- Front of a 1U, 19-inch shielded patch panel; it carries the whole panel from the rack.
- Datum: middle of the front face's bottom edge; x right, y rearward, z up.
- Rack (EIA-310): outline 482.6 x 43.65 mm; M6 screws at x ±232.55, z 5.95 and 37.7; all behind the face passes 450 mm.
- Jacks: three groups, each 128.6 x 16.3 mm, centred at x -137, 0 and 137, z 21, flush with the face.
- Tray of bare steel: 436.2 mm wide, front wall from y 1.5, floor from z 1.5. Its side walls have holes for 3.2 mm blind rivets at y 13, z 11 and 32.65.
- Cover: its front edge slides in from behind above the tray; raised contacts on it, at y 16, need a surface at z 42.15 to press on.
- Load: 10 Nm tipping the panel about its face, from 150 N at y 63 as wires are punched down, and the panel's own weight.
- Visible, indoors; 20,000 a year; no welding.

The tray leaves 1.5 mm in front and below, so I use 1.5 mm galvanised steel, stamped in a progressive die and powder coated, with the zinc left bare where it has to bond. The tipping load puts 10000 / 31.75 = 315 N on a pair of slots, 157 N each. Bending half an ear 10 mm away, beside the relief notch, that makes about 220 MPa. The sheet must therefore be ordered as S250GD, which yields at no less than 250 MPa; the common DX51D promises no yield strength.

The top and bottom edges fold back 20 mm. This stiffens the face and gives the cover's contacts their surface at z 42.15. Notches 2.5 mm wide end each fold cleanly at the ears.

Each flange end carries a tab turned along the tray's side. The tabs stand 0.4 mm clear of the tray, and embossed seats round the rivet holes close that gap, so the tray slides in easily and still rivets up tight.

Jacks at this spacing leave no room for bars between them, so each group gets one window, 129.8 x 17.2 mm, with 0.6 mm to spare at each end.

The part in CadQuery (millimetres):

```python
"""Faceplate."""

import cadquery as cq

PANEL_W, PANEL_H, EAR_R = 482.6, 43.65, 2.5
RACK_X, RACK_Z, SLOT_L, SLOT_W = 465.1, 31.75, 10.5, 7.5
FACE_T, BEND_R = 1.5, 1.2
FLANGE_W, RELIEF_W, RELIEF_D, RELIEF_R = 445, 2.5, 2.8, 1
FLANGE_D, BODY_W = 20, 440
TAB_W, TAB_H, TAB_R, TAB_RELIEF = 14, 18, 2, 2  # rivet tabs at the flanges' ends
TAB_X = BODY_W / 2 - FACE_T - BEND_R
RIVET_Y = FLANGE_D - TAB_W / 2
RIVET_Z = 11
RIVET_ZS = (RIVET_Z, PANEL_H - RIVET_Z)
PAD_D, PAD_H, PAD_HOLE = 7.2, 0.4, 3.6  # embossed rivet seats, which lead the tray in
BANK_PITCH = 137
WINDOW_W, WINDOW_H, WINDOW_Z, WINDOW_R = 129.8, 17.2, 21, 0.5
BANKS = [-BANK_PITCH, 0, BANK_PITCH]


def channel(length, depth):
    """Bent sheet channel along x, as high as the panel, with its web at y = 0 and its flanges towards +y."""
    outside = (
        cq.Workplane("XY")
        .box(length, depth, PANEL_H, centered=False)
        .edges("|X and <Y")
        .fillet(BEND_R + FACE_T)
    )
    inside = (
        cq.Workplane("XY")
        .box(length, depth - FACE_T, PANEL_H - 2 * FACE_T, centered=False)
        .edges("|X and <Y")
        .fillet(BEND_R)
        .translate((0, FACE_T, FACE_T))
    )
    return outside.cut(inside)


# Ear
reliefs = (
    cq.Workplane("XZ")
    .pushPoints([((FLANGE_W + RELIEF_W) / 2, z) for z in (0, PANEL_H)])
    .slot2D(2 * RELIEF_D, RELIEF_W, 90)
    .extrude(-FACE_T)
)  # bend reliefs
rack_slots = (
    cq.Workplane("XZ")
    .pushPoints([(RACK_X / 2, (PANEL_H + s * RACK_Z) / 2) for s in (-1, 1)])
    .slot2D(SLOT_L, SLOT_W)
    .extrude(-FACE_T)
)
ear = (
    cq.Workplane("XY")
    .box((PANEL_W - FLANGE_W) / 2, FACE_T, PANEL_H, centered=False)
    .translate((FLANGE_W / 2, 0, 0))
    .edges("|Y and >X")
    .fillet(EAR_R)
    .cut(reliefs)
    .edges("|Y")
    .filter(
        lambda e: abs(e.Center().x - FLANGE_W / 2 - RELIEF_W) < 0.01
        and abs(e.Center().z - PANEL_H / 2) > PANEL_H / 2 - 0.01
    )
    .fillet(RELIEF_R)
    .cut(rack_slots)
)

# Flanges, cut back at the tabs
flange_end = (
    cq.Workplane("XY")
    .box(FLANGE_W, TAB_W, PANEL_H, centered=False)
    .translate((TAB_X, FLANGE_D - TAB_W, 0))
)
tab_relief = (
    cq.Workplane("XY")
    .center(FLANGE_W / 2, FLANGE_D - TAB_W - TAB_RELIEF / 2)
    .slot2D(FLANGE_W - 2 * (TAB_X - TAB_RELIEF), TAB_RELIEF)
    .extrude(PANEL_H)
)
plate = channel(FLANGE_W / 2, FLANGE_D).union(ear).cut(flange_end).cut(tab_relief)

# Rivet tabs
tab_gap = (
    cq.Workplane("XY")
    .box(BODY_W, FLANGE_D, PANEL_H - 2 * TAB_H, centered=False)
    .translate((0, 0, TAB_H))
)
tabs = (
    channel(TAB_W, BODY_W / 2 - TAB_X + 2)
    .rotate((0, 0, 0), (0, 0, 1), 90)
    .translate((BODY_W / 2, FLANGE_D - TAB_W, 0))
    .cut(tab_gap)
    .edges("|X")
    .filter(lambda e: TAB_H - 0.1 < e.Center().z < PANEL_H - TAB_H + 0.1)
    .fillet(TAB_R)
)
plate = plate.union(tabs)

# Rivet seats
for z in RIVET_ZS:
    pad = cq.Workplane(
        obj=cq.Solid.makeCone(
            PAD_D / 2 + PAD_H,
            PAD_D / 2,
            PAD_H,
            cq.Vector(BODY_W / 2 - FACE_T, RIVET_Y, z),
            cq.Vector(-1, 0, 0),
        )
    )
    plate = plate.union(pad).cut(pad.translate((FACE_T, 0, 0)))
rivet_holes = (
    cq.Workplane("YZ")
    .pushPoints([(RIVET_Y, z) for z in RIVET_ZS])
    .circle(PAD_HOLE / 2)
    .extrude(BODY_W)
)
plate = plate.cut(rivet_holes).mirror("YZ", union=True)

# Windows
windows = (
    cq.Workplane("XZ")
    .pushPoints([(x, WINDOW_Z) for x in BANKS])
    .rect(WINDOW_W, WINDOW_H)
    .extrude(-FACE_T)
    .edges("|Y")
    .fillet(WINDOW_R)
)

result = plate.cut(windows)
```
